Short blanks close the leftover lengths in the front of a mains outlet strip, between longer plates and next to the top end cap. Each one closes 10 mm of the opening.

Requirements, with depths from the housing's front face:
- The opening is 46.4 mm wide between two lips 1.6 mm thick. Behind the lips a groove runs from 1.6 to 4.0 deep and is 58.8 wide. Behind the groove the width is 46.4 again.
- It slides in from the end of the housing and butts on its neighbours, which have flat ends.
- The top cap's rim can pass behind it, from 7.3 deep.
- It must not come out to the front, and must bear a thumb's push.
- Mains wiring lies behind: insulating, flame-retardant.
- Three to a product, 60,000 a year.

Sixty thousand small insulating pieces a year suit an injection mould; the material is PC-ABS V0.

The face is 45.8 mm wide, so it has 0.3 a side between the lips, and 2 mm thick. Flanges 50 wide and 2 thick run in the 2.4 mm groove. They reach 1.8 behind each lip, so the piece cannot come out forwards and needs no screw. The corners of the flanges are cut at 45 degrees to lead them into the groove.

A bar only 10 mm long and 46 wide would bend under a thumb if it were just a thin face. Two ribs, 1.6 thick, run across it at the ends and reach 6 mm deep. That stiffens it and still clears the cap's rim by 1.3 mm. Between the ribs it is hollow, which keeps the walls thin and even for moulding.

The part in FreeCAD (millimetres):

```python
"""Filler."""

import math

import FreeCAD as App
import Part
from FreeCAD import Vector

DRAFT, ROOT_R = 0.5, 0.5
WALL, MOUTH, PLAY = 1.6, 46.4, 0.2
FACE_W, FACE_T = MOUTH - 0.6, 2
FLANGE_W = 50
FLANGE_T = 2
PLATE_RIM = 1.8
FILLER_DEEP = 6
STEP = WALL + PLAY
FILLER_L = 10

ORIGIN, X, Z = Vector(0, 0, 0), Vector(1, 0, 0), Vector(0, 0, 1)


def frustum(z1, x1, y1, z2, x2, y2):
    """A block centred on Z, x1 by y1 at its bottom z1 and x2 by y2 at its top z2."""
    wedge = Part.makeWedge(
        -x1 / 2, z1, -y1 / 2, -y2 / 2, -x2 / 2,
        x1 / 2, z2, y1 / 2, y2 / 2, x2 / 2,
    )
    return wedge.rotated(ORIGIN, X, 90)


def drafted_plate(length, corner_r):
    """The flange's outline with round corners, drawn in towards the top."""
    height = STEP + FLANGE_T
    inset = height * math.tan(math.radians(2 * DRAFT))
    x, y = FLANGE_W / 2 - corner_r, length / 2 - corner_r
    along = frustum(-height, 2 * x, length, 0, 2 * x, length - 2 * inset)
    across = frustum(-height, FLANGE_W, 2 * y, 0, FLANGE_W - 2 * inset, 2 * y)
    corners = []
    for i, (cx, cy) in enumerate([(x, y), (-x, y), (-x, -y), (x, -y)]):
        corner = Part.makeCone(corner_r, corner_r - inset, height, ORIGIN, Z, 90)
        corners.append(corner.rotated(ORIGIN, Z, 90 * i).translated(Vector(cx, cy, -height)))
    return along.multiFuse([across] + corners).removeSplitter()


def top_edges(shape):
    return max(shape.Faces, key=lambda face: face.CenterOfMass.z).Edges


def plate(length, wall=FACE_T):
    """A face between the body's lips, with a flange in the groove on each side."""
    side = [Part.makeBox(FLANGE_W, length, STEP, Vector(FACE_W / 2, -length / 2, -STEP))]
    r = 2**0.5 / 2
    for y in (-length / 2, length / 2):  # the flanges' lead-in
        points = [(y + r, -STEP), (y, -STEP + r), (y - r, -STEP), (y, -STEP - r), (y + r, -STEP)]
        lead_in = Part.Face(Part.makePolygon([Vector(FACE_W / 2, py, pz) for py, pz in points]))
        side.append(lead_in.extrude(Vector(FLANGE_W, 0, 0)))
    side = side[0].multiFuse(side[1:])

    hollow_w, hollow_l = FACE_W - 2 * PLATE_RIM, length - 2 * PLATE_RIM
    hollow = Part.makeBox(
        hollow_w,
        hollow_l,
        STEP + FLANGE_T,
        Vector(-hollow_w / 2, -hollow_l / 2, -wall - STEP - FLANGE_T),
    )
    hollow = hollow.makeFillet(1, [e for e in hollow.Edges if e.BoundBox.ZLength > 1])
    hollow = hollow.makeFillet(ROOT_R, top_edges(hollow))

    body = drafted_plate(length, 1).cut(side).cut(side.mirror(ORIGIN, X)).removeSplitter()
    body = body.makeChamfer(0.5, top_edges(body))
    return body.cut(hollow)


rib_w = PLATE_RIM - PLAY
rib_inset = (FILLER_DEEP - STEP - FLANGE_T) * math.tan(math.radians(DRAFT))
rib = frustum(
    -FILLER_DEEP,
    FACE_W - 2 * rib_inset,
    rib_w - 2 * rib_inset,
    -STEP - FLANGE_T,
    FACE_W,
    rib_w,
)
rib_y = (FILLER_L - PLATE_RIM) / 2
ribs = [rib.translated(Vector(0, y, 0)) for y in (-rib_y, rib_y)]
filler = plate(FILLER_L).multiFuse(ribs).removeSplitter()

result = filler
Part.show(result)
```
